The last die of a solder wire drawing machine sits just outside the tank's side wall, and this jet must wet the wire as it enters that die from the moment the pump starts, whatever the level of the bath. It passes through a 17 mm hole in the tank's back, 18 mm thick in all, and takes emulsion at about 40 °C and 1.5 bar, or 2.5 bar at most, from a 12 mm hose behind; measured from the hole's axis and the tank's inner face, the target lies 35 mm to the right, 22 mm down and 54 mm forward. The hole must stay tight, the aim must not drift, a pulley leaves 15 mm of room below the axis inside the tank, and 40 are needed a year.

Jet, wall fitting and hose tail become one piece, so only one joint in the wall has to be sealed. It is turned from 22 mm hexagon bar in 304. An 8 mm length of hexagon stays as the head; its corners reach 12.7 mm from the axis, inside the room allowed.

The head presses a copper ring on the tank's inner face, and an M16 × 1.5 thread takes a nut behind the wall. The spanner on the hexagon sets the aim, and the nut keeps it.

A 14 mm stem reaches 53 mm into the tank. Near its closed end a 2 mm hole is drilled aslant, straight at the target 42 mm away. At 1.5 bar the emulsion leaves at about 17.3 m/s, so the hole passes 3.14 mm² × 17.3 m/s × 0.7 = 38 cm³/s, or 2.3 l/min. The 9 mm bore behind it costs hardly any pressure.

The 12.5 mm tail stretches the hose by 4 %, and three grooves give it grip.

CAD program (CadQuery, mm):

```python
"""Finishing jet.

z runs backward along the hole's axis: the tank's inner face is z = -6, and the wall's rear face z = 12. x points right, and y down.
"""

import math
import cadquery as cq

TANK_X1 = 915
TANK_T = 6
WIRE_Y = -60  # plane of the wire from the finishing die onward
JET_X, JET_Y, JET_Z, JET_TIP_Y, JET_D, JET_BORE, JET_HOLE, JET_HEX = 880, -53, 968, -59, 14, 9, 2, (22, 8)  # floods the finishing die, whatever the bath's level
JET_THREAD = (16, 1.5)
JET_THREAD_Y = (8, 22)
JET_SEAL = (16.2, 22, 1.5)
JET_TAIL_D = 12.5
CAPSTAN_D = 138
CAPSTAN_Z = 877
TAIL_L, TAIL_GROOVES, TAIL_GROOVE_W = 33, (12, 18, 24), 2


def tan(degrees):
    return math.tan(math.radians(degrees))


FINISH_Z = CAPSTAN_Z + CAPSTAN_D / 2
JET_AIM = cq.Vector(TANK_X1 - JET_X, JET_Z - FINISH_Z, WIRE_Y - JET_Y).normalized()  # at the wire as it enters the finishing die, with z along the jet's body


def grooved_tail(root, tail, bore):
    """Corners of a hose tail, from its first groove round to its bore."""
    grooves = [(d, root + z + step) for z in TAIL_GROOVES for d, step in ((tail, 0), (tail - 1, 0), (tail - 1, TAIL_GROOVE_W), (tail, TAIL_GROOVE_W))]
    return [*grooves, (tail, root + TAIL_L - 3), (tail - 2, root + TAIL_L), (bore, root + TAIL_L)]


d, seat, root, floor = JET_THREAD[0], -TANK_T - JET_SEAL[2], JET_THREAD_Y[1], JET_Y - JET_HOLE

# Half the section of the turned body, from (diameter, z) corners
corners = [
    (0, JET_TIP_Y), (JET_D - 2, JET_TIP_Y), (JET_D, JET_TIP_Y + 1), (JET_D, seat),
    (d, seat), (d, root - 1), (d - 2, root), (JET_TAIL_D, root),
    *grooved_tail(root, JET_TAIL_D, JET_BORE),
    (JET_BORE, floor), (0, floor - JET_BORE / 2 * tan(20)),
]
body = (
    cq.Workplane("XZ")
    .polyline([(diameter / 2, z) for diameter, z in corners])
    .close()
    .revolve(360, (0, 0), (0, 1))
)

hexagon = (
    cq.Workplane("XY", origin=(0, 0, seat))
    .polygon(6, JET_HEX[0] / math.cos(math.radians(30)))
    .circle(JET_D / 2)
    .extrude(-JET_HEX[1])
)

hole = (
    cq.Workplane(cq.Plane(origin=(0, 0, JET_Y), normal=JET_AIM))
    .circle(JET_HOLE / 2)
    .extrude(JET_D)
)

result = body.union(hexagon).cut(hole)
```
